The hot inner wall of a small rocket engine, from injector to bell. Heights run down from the injector's face.

- Thrust 3.3 kN at 6.7 bar, with a thrust coefficient of 1.86.
- Oxygen and methane need a chamber volume of 0.8 m times the throat area.
- The injector, 115.9 across, enters the upper end by 6 mm.
- At the lower end it passes a ring of 114.7 bore, from 264 to 267, and ends flush with a 1.5 mm bell flange of 116 bore below that.
- Liquid methane, 0.29 kg/s, cools it from top to bottom and takes up about 230 kW. It should lose little more than 1 bar.
- A brazed sleeve of 134 bore closes the barrel outside. Separate shells close the waist.
- Two engines a year.

Throat area is 3,300 / (0.67 × 1.86) = 2,650 mm², so the throat is 58 mm across. The volume must be 2.1 litres, which a 116 mm bore gives with the throat 223 mm below the injector.

The heat averages 2.7 MW/m². Copper drops only 14 K across a 2 mm wall, where stainless would drop about 300 K. Two a year are turned from hollow bar.

A slitting saw cuts 96 channels, 1 mm wide, in 32 groups of three parallel slots. At the throat this leaves ribs about 1 mm wide, so the coolant covers half the wall where it is hottest. The channels are 7 mm deep along the barrel, to keep the pressure loss low, and 4 mm at the throat, where faster flow cools harder.

The saw sets the lower end. Channels run out on its 20 mm radius before a small flange. The cones lean 40° above the throat and 35° below it, joined by a 25 mm bend.

The model, in FreeCAD:

```python
"""Chamber liner. z runs up, and the injector's face lies at z = -60."""

import FreeCAD as App
import Part
from FreeCAD import Vector
from math import copysign, cos, radians, sin, sqrt, tan

BELL_T = 1.5
BELL_HOLE = 58
CHAMBER_D, CHAMBER_WALL, CHAMBER_BORE, CHAMBER_END = 144, 1.5, 116, -327
THROAT_D, THROAT_Z, THROAT_BEND, SHOULDER_BEND, CONVERGENT, DIVERGENT = 58, -283, 25, 15, 40, 35  # radii of the bends, and half angles
HOT_WALL, CHANNEL_W, BARREL_CHANNEL, THROAT_CHANNEL = 2, 1, 7, 4  # the last two are depths
CHANNEL_GROUPS, CHANNEL_OFFSETS = 32, (-2, 0, 2)  # 96 channels, sawn in parallel threes
SAW_R, SAW_STOP_Z = 20, -301  # the channels run out on the saw's arc
LAP = 6
MANIFOLD_FLOOR = 3
INJECTOR_T = 30
HEAD_T = 20
PILOT = 2
PLATE_T = 24
HEAD_TOP = PILOT - PLATE_T / 2
INJECTOR_TOP = HEAD_TOP - HEAD_T
INJECTOR_FACE = INJECTOR_TOP - INJECTOR_T


def half_section(outline):
    """The face of a turned outline of (radius, z); a third number is the radius of the arc that leads to that point."""
    edges = []
    for start, end in zip(outline, [*outline[1:], outline[0]]):
        a, b = Vector(start[0], 0, start[1]), Vector(end[0], 0, end[1])
        if len(end) == 3:
            # a positive radius bulges to the left of the way from a to b
            chord, radius = b - a, end[2]
            sagitta = abs(radius) - sqrt(radius**2 - (chord.Length / 2) ** 2)
            bulge = Vector(-chord.z, 0, chord.x) * (copysign(sagitta, radius) / chord.Length)
            edges.append(Part.Arc(a, (a + b) * 0.5 + bulge, b).toShape())
        else:
            edges.append(Part.LineSegment(a, b).toShape())
    return Part.Face(Part.Wire(edges))


BRAZE_GAP = 0.03
BORE_R, FLOOR_R = CHAMBER_BORE / 2, CHAMBER_BORE / 2 + HOT_WALL
SLEEVE_R, JACKET_R = FLOOR_R + BARREL_CHANNEL, CHAMBER_D / 2 - CHAMBER_WALL
LINER_R, LINER_LIP_R, RIB_TOP = SLEEVE_R - BRAZE_GAP, BELL_HOLE - 0.7, HOT_WALL + THROAT_CHANNEL
LINER_TOP, LINER_END, LINER_FLANGE_Z = INJECTOR_FACE + LAP, CHAMBER_END - BELL_T, CHAMBER_END + MANIFOLD_FLOOR


def throat_end(out, side):
    """Where the throat's bend meets the cone above (1) or below it (-1), out from the hot wall."""
    slope = radians(CONVERGENT if side > 0 else DIVERGENT)
    return THROAT_D / 2 + THROAT_BEND - (THROAT_BEND - out) * cos(slope), THROAT_Z + side * (THROAT_BEND - out) * sin(slope)


def cone_r(z, out):
    r, end = throat_end(out, 1 if z > THROAT_Z else -1)
    return r + abs(z - end) * tan(radians(CONVERGENT if z > THROAT_Z else DIVERGENT))


def cone_z(r, out):
    """On the upper cone."""
    start, z = throat_end(out, 1)
    return z + (r - start) / tan(radians(CONVERGENT))


def throat(out):
    return [throat_end(out, -1), (*throat_end(out, 1), THROAT_BEND - out)]


def shoulder(out):
    """The bend from the upper cone into the barrel."""
    bend, slope = SHOULDER_BEND + out, radians(CONVERGENT)
    r = BORE_R + out - bend * (1 - cos(slope))
    return [(r, cone_z(r, out)), (BORE_R + out, cone_z(r, out) + bend * sin(slope), -bend)]


SAW_STOP_R = cone_r(SAW_STOP_Z, HOT_WALL + SAW_R)


def run_out(out):
    """From the rim of the liner's flange into the lower cone."""
    bend, slope = SAW_R + HOT_WALL - out, radians(DIVERGENT)
    return [(SAW_STOP_R, SAW_STOP_Z - bend), (SAW_STOP_R - bend * cos(slope), SAW_STOP_Z - bend * sin(slope), bend)]


def backward(outline):
    return [outline[-1][:2], *[(*a[:2], *[-r for r in b[2:]]) for a, b in list(zip(outline, outline[1:]))[::-1]]]


LINER_WAIST = [*run_out(RIB_TOP), *throat(RIB_TOP), (LINER_R, cone_z(LINER_R, RIB_TOP))]
LINER_OUTSIDE = [(LINER_LIP_R, LINER_END), (LINER_LIP_R, LINER_FLANGE_Z), (SAW_STOP_R, LINER_FLANGE_Z), *LINER_WAIST, (LINER_R, LINER_TOP)]
LINER_INSIDE = [(cone_r(LINER_END, 0), LINER_END), *throat(0), *shoulder(0), (BORE_R, LINER_TOP)]
CHANNEL_FLOOR = [*run_out(HOT_WALL), *throat(HOT_WALL), *shoulder(HOT_WALL), (FLOOR_R, LINER_TOP + 1)]


def make_chamber_liner():
    """Chamber wall and throat in one. Its ribs are brazed to the sleeve and the throat shells."""
    section = half_section([*CHANNEL_FLOOR, (JACKET_R, LINER_TOP + 1), (JACKET_R, CHANNEL_FLOOR[0][1])])
    group = [
        section.translated(Vector(0, offset - CHANNEL_W / 2, 0)).extrude(Vector(0, CHANNEL_W, 0))
        for offset in CHANNEL_OFFSETS
    ]
    liner = half_section([*LINER_OUTSIDE, *backward(LINER_INSIDE)]).revolve(Vector(0, 0, 0), Vector(0, 0, 1), 360)
    channels = [
        channel.rotated(Vector(0, 0, 0), Vector(0, 0, 1), i * 360 / CHANNEL_GROUPS)
        for i in range(CHANNEL_GROUPS)
        for channel in group
    ]
    return liner.cut(channels).removeSplitter()


result = make_chamber_liner()
Part.show(result)
```
